Our robot backs onto a dock to charge, and needs two contacts at its rear for 42 V and 3 A.

Datum: one contact's axis, on the outer face of the insulating block that carries it. The block is 6 mm thick, with a 5.5 mm hole. In front of it lies a painted steel panel, 2 mm thick, whose opening keeps 14 mm from the axis. The second contact sits 56 mm away.

The dock's sprung pin is 3 mm across and may land up to 7 mm off the axis in any direction. It must touch the contact before it could touch the panel, and it slides a little at each docking. Behind the block, an M5 ring terminal 0.75 mm thick brings the current in, and 25 mm is free. The face is wiped with disinfectant. We need 600 a year.

The pin's edge can land 7 + 1.5 = 8.5 mm off the axis. A head of 20 mm with a 1 mm chamfer has a flat face of 9 mm radius, so the pin always lands on it. The head is 4 mm thick and stands 2 mm out of the panel, with 4 mm of air to the steel round it. The chamfer lets a sliding pin pass the edge.

Head and stem are one piece of brass C360, turned from bar, so there is no joint in the current's path. Nickel plating keeps the face from tarnishing under disinfectant.

The stem has an M5 thread. One nut clamps the contact to the block and a second clamps the terminal, so a loosened cable doesn't loosen the contact. Together they need 6 + 4.7 + 0.75 + 4.7 = 16.2 mm, and the stem is 18 mm long. Its first 3 mm stay plain, inside the block.

The model, in FreeCAD:

```python
"""Charging contact."""

import FreeCAD as App
import Part
from FreeCAD import Vector

EDGE = 0.5  # chamfer of turned ends
CONTACT_D = 20
CONTACT_H = 4
CONTACT_STEM = 18
CONTACT_THREAD = 5


def turned(profile):
    """The half section through (radius, z) points, revolved about z."""
    points = [Vector(r, 0, z) for r, z in profile]
    section = Part.Face(Part.makePolygon(points + points[:1]))
    return section.revolve(Vector(0, 0, 0), Vector(0, 0, 1), 360)


CONTACT_PROFILE = [(CONTACT_THREAD / 2 - EDGE, -CONTACT_STEM), (CONTACT_THREAD / 2, EDGE - CONTACT_STEM), (CONTACT_THREAD / 2, 0),
                   (CONTACT_D / 2, 0), (CONTACT_D / 2, CONTACT_H - 1), (CONTACT_D / 2 - 1, CONTACT_H)]

contact = turned([(0, -CONTACT_STEM), *CONTACT_PROFILE, (0, CONTACT_H)])

result = contact
Part.show(result)
```
